The standing body of a revolving lathe centre wedges in a Morse 2 quill (17.780 mm at the gauge line, narrowing 0.04995 mm per mm, 64 mm of shank behind it, no tang), whose screw ejects it, and works in coolant; 10,000 a year. Measured back from its front face, with the gauge line at 47 mm, it takes a 6 mm thick cap threaded M35 x 1, a wave spring at 6 to 8 mm that presses rearward with 90 N on two ball bearings 32 mm across at 8 to 22 mm whose outer rings must slide, a 30 mm thrust bearing ending at 35 mm, and a 12 mm needle cup at 48 to 58 mm round a spindle that ends at 58.5 mm. The ball bearings push sideways with 861 N, the needles with 461 N the other way, and the thrust bearing rearward with 1,400 N running or 3,500 N standing, while the body may be 45 mm across at most.

Every bearing seat must run true to the taper, so head and shank are one piece of 42CrMo4, turned from bar, hardened to 40 to 42 HRC, then ground.

- **Neck:** 17 mm across, a run-out for the wheel ahead of the taper. Bending is 861 x 27.5 mm = 23.7 N m, or 65 MPa round the 11.98 mm needle seat.
- **Head:** 40 mm across, which leaves 2.25 mm at the thread relief. Two shallow bands stay unground.
- **Bore:** 32 mm, running to 24 mm with the wheel's relief at its end. That is 2 mm past the ball bearings, so their rings find no stop and take no thrust but the spring's 90 N.
- **Floor:** 6 mm thick behind the thrust bearing, whose 30.5 mm recess lets the washer centre itself on the balls.
- **Needle seat:** drilled 11.5 mm, which leaves 0.24 mm a side to grind. The finished seat grips the cup and sizes it.
- **Tail:** 14 mm across, so a bruise from the ejecting screw stays clear of the socket. Its centre hole serves turning and grinding.

CAD program (CadQuery, mm):

```python
"""Housing."""

from math import radians, sqrt, tan
import cadquery as cq

HEAD_D, HEAD_L, HEAD_R = 40, 41, 1.5
LAND_L, BAND_L, BAND_DEPTH, BAND_FLANK = 7, 9.5, 0.5, 1
BAND_D = HEAD_D - 2 * BAND_DEPTH
BAND_STARTS = (LAND_L, 2 * LAND_L + BAND_L)
RIB_PITCH, RIB_R, RIB_DEPTH = 0.5, 0.4, 0.08
RIBS = round((BAND_L - 2 * BAND_FLANK) / RIB_PITCH)
CHAMFER = 0.5
LEAD_IN = 0.3
RAMP = 1
GAUGE_D, TAPER, TAPER_OUT, SHANK_L = 17.78, 0.04995, 3.5, 64
NECK_D, NECK_L, NECK_R = 17, 2.5, 1
TAIL_D, TAIL_L, TAIL_R = 14, 6, 0.8
TAPER_FROM = HEAD_L + NECK_L
GAUGE_Z = TAPER_FROM + TAPER_OUT
END_Z = GAUGE_Z + SHANK_L
TAPER_TO = END_Z - TAIL_L
BIG_D, SMALL_D = (GAUGE_D - TAPER * (z - GAUGE_Z) for z in (TAPER_FROM, TAPER_TO))
CENTRE_D, CENTRE_ANGLE = 4.25, 60
PILOT_D, PILOT_L = 2, 4
CAP_L = 6
THREAD_D = 35
RELIEF_DEPTH, RELIEF_L = 0.25, 1.5  # run-out for threading tool and wheel
SPRING_H = 2
BEARING_OD = 32
BEARING_W = 7
FRONT_Z = CAP_L + SPRING_H
COLLAR_Z = FRONT_Z + 2 * BEARING_W
COLLAR_L = 4
BORE_TO = COLLAR_Z + 2  # the outer rings stand clear of the bore's end
THRUST_OD = 30
THRUST_H = 9
RECESS_D, FLOOR_R = THRUST_OD + 0.5, 0.5  # the housing washer centres itself on the balls
THRUST_Z = COLLAR_Z + COLLAR_L
FLOOR_Z = THRUST_Z + THRUST_H
NEEDLE_OD = 12
NEEDLE_W = 10
NEEDLE_Z = 48
CUP_GRIP = 0.02
SEAT_D = NEEDLE_OD - CUP_GRIP  # the lower limit of 12 N6, which sizes the cup
SEAT_TO = NEEDLE_Z + NEEDLE_W + 1
SEAT_DRILL_D, SEAT_DRILL_TO = 11.5, SEAT_TO + 1.5
DRILL_ANGLE = 118


def drilled(d, depth):
    """Half section of a hole from z = 0 that ends in the drill's point."""
    return [(0, 0), (d / 2, 0), (d / 2, depth), (0, depth + d / 2 / tan(radians(DRILL_ANGLE / 2)))]


def centre_hole():
    """Opens at z = 0 and points toward -z."""
    plane = cq.Plane(origin=(0, 0, 0), xDir=(1, 0, 0), normal=(0, 1, 0))
    pilot = cq.Workplane(plane).polyline(drilled(PILOT_D, PILOT_L)).close().revolve(360, (0, 0, 0), (0, 1, 0))
    cone = (
        cq.Workplane(plane)
        .polyline([(0, 0), (CENTRE_D / 2, 0), (0, CENTRE_D / 2 / tan(radians(CENTRE_ANGLE / 2)))])
        .close()
        .revolve(360, (0, 0, 0), (0, 1, 0))
    )
    return pilot.union(cone)


def band(start):
    """Ring to cut from the head for a ribbed band that begins at z = start."""
    half_w = sqrt(RIB_R**2 - (RIB_R - RIB_DEPTH) ** 2)
    section = cq.Workplane("XZ").moveTo(HEAD_D / 2, start).lineTo(BAND_D / 2, start + BAND_FLANK)
    for i in range(RIBS):
        z = start + BAND_L / 2 + (i - (RIBS - 1) / 2) * RIB_PITCH
        section = section.lineTo(BAND_D / 2, z - half_w).threePointArc(
            (BAND_D / 2 - RIB_DEPTH, z), (BAND_D / 2, z + half_w)
        )
    return (
        section.lineTo(BAND_D / 2, start + BAND_L - BAND_FLANK)
        .lineTo(HEAD_D / 2, start + BAND_L)
        .close()
        .revolve(360, (0, 0, 0), (0, 1, 0))
    )


# Head, neck, taper and tail
housing = (
    cq.Workplane("XZ")
    .moveTo(0, 0)
    .lineTo(HEAD_D / 2 - CHAMFER, 0)
    .lineTo(HEAD_D / 2, CHAMFER)
    .lineTo(HEAD_D / 2, HEAD_L - HEAD_R)
    .tangentArcPoint((-HEAD_R, HEAD_R))
    .lineTo(NECK_D / 2 + NECK_R, HEAD_L)
    .tangentArcPoint((-NECK_R, NECK_R))
    .lineTo(NECK_D / 2, TAPER_FROM - RAMP)
    .lineTo(BIG_D / 2, TAPER_FROM)
    .lineTo(SMALL_D / 2, TAPER_TO)
    .lineTo(TAIL_D / 2, TAPER_TO + RAMP)
    .lineTo(TAIL_D / 2, END_Z - TAIL_R)
    .tangentArcPoint((-TAIL_R, TAIL_R))
    .lineTo(0, END_Z)
    .close()
    .revolve(360, (0, 0, 0), (0, 1, 0))
)

# Bands
for start in BAND_STARTS:
    housing = housing.cut(band(start))

# Cap thread and shoulder, bearing bore, thrust recess and needle seat
cavity = (
    cq.Workplane("XZ")
    .moveTo(0, 0)
    .lineTo(THREAD_D / 2 + CHAMFER, 0)
    .lineTo(THREAD_D / 2, CHAMFER)
    .lineTo(THREAD_D / 2, CAP_L - RELIEF_L)
    .lineTo(THREAD_D / 2 + RELIEF_DEPTH, CAP_L - RELIEF_L)
    .lineTo(THREAD_D / 2 + RELIEF_DEPTH, CAP_L)
    .lineTo(BEARING_OD / 2 + LEAD_IN, CAP_L)
    .lineTo(BEARING_OD / 2, CAP_L + CHAMFER)
    .lineTo(BEARING_OD / 2, BORE_TO - RELIEF_L)
    .lineTo(BEARING_OD / 2 + RELIEF_DEPTH, BORE_TO - RELIEF_L)
    .lineTo(BEARING_OD / 2 + RELIEF_DEPTH, BORE_TO)
    .lineTo(RECESS_D / 2 + CHAMFER, BORE_TO)
    .lineTo(RECESS_D / 2, BORE_TO + CHAMFER)
    .lineTo(RECESS_D / 2, FLOOR_Z - FLOOR_R)
    .tangentArcPoint((-FLOOR_R, FLOOR_R))
    .lineTo(SEAT_D / 2 + CHAMFER, FLOOR_Z)
    .lineTo(SEAT_D / 2, FLOOR_Z + CHAMFER)
    .lineTo(SEAT_D / 2, SEAT_TO)
    .lineTo(0, SEAT_TO)
    .close()
    .revolve(360, (0, 0, 0), (0, 1, 0))
)
seat_drill = (
    cq.Workplane("XZ")
    .polyline(drilled(SEAT_DRILL_D, SEAT_DRILL_TO))
    .close()
    .revolve(360, (0, 0, 0), (0, 1, 0))
)
housing = housing.cut(cavity).cut(seat_drill).cut(centre_hole().translate((0, 0, END_Z)))

result = housing
```
